A motor brake clamps a lined disc between its moving armature and a fixed counter-face. Design the counter-face; heights are from the plane that the lining touches.
- The lining is a ring from 49 to 57 mm in diameter. It presses with 390 N and drags with up to 4.1 N m.
- Support: three spacers 6 mm across, ending in the lining's plane, on a 64 mm circle at 90, 210 and 330 degrees.
- M3 countersunk screws come through from the far side into the spacers.
- The motor's winding begins 4.5 mm above the lining's plane, inside a clear diameter of 77 mm.
- A shaft 21.5 mm over its corners turns in the middle.
- 8,000 a year.

A flat steel ring does this job, and at 8,000 a year I blank it from DC01 sheet. Both faces are then ground, because the lining needs a flat partner and the brake's air gap depends on it.

The ring is 72 mm across, just enough to hold the screw heads: they reach 35.4 mm from the axis, against a rim at 36. The 30 mm bore clears the shaft by 4.25 mm and leaves a broad ring inside the lining, which stiffens the plate between its three supports.

Thickness is 2.8 mm. The countersinks take 1.7 mm of it and leave 1.1 mm under the heads, which lie flush, so 1.7 mm stays free below the winding.

The lining's pressure is mild: 390 N on 666 mm² is 0.6 MPa. Plain steel without hardening is enough for a brake that mostly holds.

The model, in FreeCAD:

```python
"""Brake fixed plate."""

import FreeCAD as App
import Part
from FreeCAD import Vector
from math import cos, radians, sin

CLEAR_D = {3: 3.4, 4: 4.5, 5: 5.5}
COUNTERSINK_D = 6.72  # ISO 10642 M3: the three heads lie flush
BRAKE_D = 72
BRAKE_PCD = 64
BRAKE_SCREW_ANGLE = 90
FIXED_PLATE_T, FIXED_PLATE_BORE = 2.8, 30


def polar(radius, angle):
    return radius * cos(radians(angle)), radius * sin(radians(angle))


def circle_of(diameter, count, first=0):
    """Evenly spaced points on a pitch circle."""
    return [polar(diameter / 2, first + k * 360 / count) for k in range(count)]


def ring(outside, bore, height):
    body = Part.makeCylinder(outside / 2, height)
    return body.cut(Part.makeCylinder(bore / 2, height + 2, Vector(0, 0, -1)))


BRAKE_SCREW_POINTS = circle_of(BRAKE_PCD, 3, BRAKE_SCREW_ANGLE)

plate = ring(BRAKE_D, FIXED_PLATE_BORE, FIXED_PLATE_T)
for x, y in BRAKE_SCREW_POINTS:
    hole = Part.makeCylinder(CLEAR_D[3] / 2, FIXED_PLATE_T + 2, Vector(x, y, -1))
    # 90 degree countersink: as deep as its radius
    sink = Part.makeCone(COUNTERSINK_D / 2, 0, COUNTERSINK_D / 2,
                         Vector(x, y, FIXED_PLATE_T), Vector(0, 0, -1))
    plate = plate.cut(hole).cut(sink)

result = plate
Part.show(result)
```
